Inside a 1U fibre box, 24 pigtails of 0.9 mm buffer come from a row of sockets and have to be led round one point into the splice trays. Their spare length coils there too. No fibre may bend tighter than 30 mm radius, and the coil mustn't spring up against the lid.

Datum: floor level at the coil's centre, in mm. Two M3 studs stand at x ±18 and rise 7 above the floor. The pigtails arrive about 21 above the floor. The lid is 41 above it. The nearest neighbours, a tray's edge and a cable post, leave a free radius of 52, but only 38 in the lowest 3.5 mm, where the foot of a cable clamp lies on the floor.

It's installed once and touched only when splicing. The box stands among live equipment, so the plastic should be flame-retardant. 5,000 a year.

A drum of 37.5 mm radius keeps the coil well above the 30 mm limit, with room left outside it for the turns. It is 24 mm high, so pigtails arriving at 21 mm run on just under its rim.

Six petals, each 18 mm wide, reach out to 48 mm radius and hold the coil down. The gaps between them let a loop be laid in by hand, which a full flange would make awkward.

The piece is moulded in flame-retardant ABS in a simple two-plate tool. The drum is hollow, with 1.8 mm walls and floor. Its wall leans outward by 0.6 mm over its height, so one half of the tool draws down from under the petals and the core draws up out of the drum. No side cores are needed.

Two 3.4 mm holes in the floor fit the studs, and the nuts sit inside the drum, clear of the fibres.

CAD program (OpenSCAD, mm):

```openscad
// Spool. Drum that limits the pigtails' bend, with petals that keep the coil down.

$fn = 192;
eps = 0.01;

CLEAR_3 = 3.4;  // clearance holes
DRAFT = 1;
WALL = 1.8;
SPOOL_R = 37.5;
SPOOL_H = 24;
SPOOL_LEAN = SPOOL_H * tan(1.5 * DRAFT);
PETALS = 6;
PETAL_W = 18;
PETAL_R = 48;
SPOOL_HOLES = [[-18, 0], [18, 0]];

mouth = SPOOL_R + SPOOL_LEAN;

// Floor, leaning wall and upright rim, with a fillet inside at the floor
module drum() {
    fillet_r = WALL / 2;
    lean = atan(SPOOL_LEAN / (SPOOL_H - WALL));
    fillet_x = SPOOL_R - WALL + fillet_r * (tan(lean) - 1 / cos(lean));
    steps = 16;

    rotate_extrude()
        polygon(concat(
            [
                [0, 0],
                [SPOOL_R, 0],
                [mouth, SPOOL_H],
                [mouth, SPOOL_H + WALL],
                [mouth - WALL, SPOOL_H + WALL],
                [mouth - WALL, SPOOL_H]
            ],
            [
                for (i = [0 : steps])
                    let (a = -lean - (90 - lean) * i / steps)
                    [fillet_x + fillet_r * cos(a), WALL + fillet_r * (1 + sin(a))]
            ],
            [[0, WALL]]
        ));
}

// Petals reach into the middle of the rim
module petals() {
    corner_r = PETAL_W / 3;

    translate([0, 0, SPOOL_H])
        linear_extrude(WALL)
            difference() {
                for (i = [0 : PETALS - 1])
                    rotate(i * 360 / PETALS)
                        translate([PETAL_R - PETAL_W / 2, 0])
                            offset(r = corner_r)
                                square(PETAL_W - 2 * corner_r, center = true);
                circle(r = mouth - WALL / 2);
            }
}

module holes() {
    for (p = SPOOL_HOLES)
        translate([p[0], p[1], -eps])
            cylinder(d = CLEAR_3, h = WALL + 2 * eps);
}

module spool() {
    difference() {
        union() {
            drum();
            petals();
        }
        holes();
    }
}

spool();
```
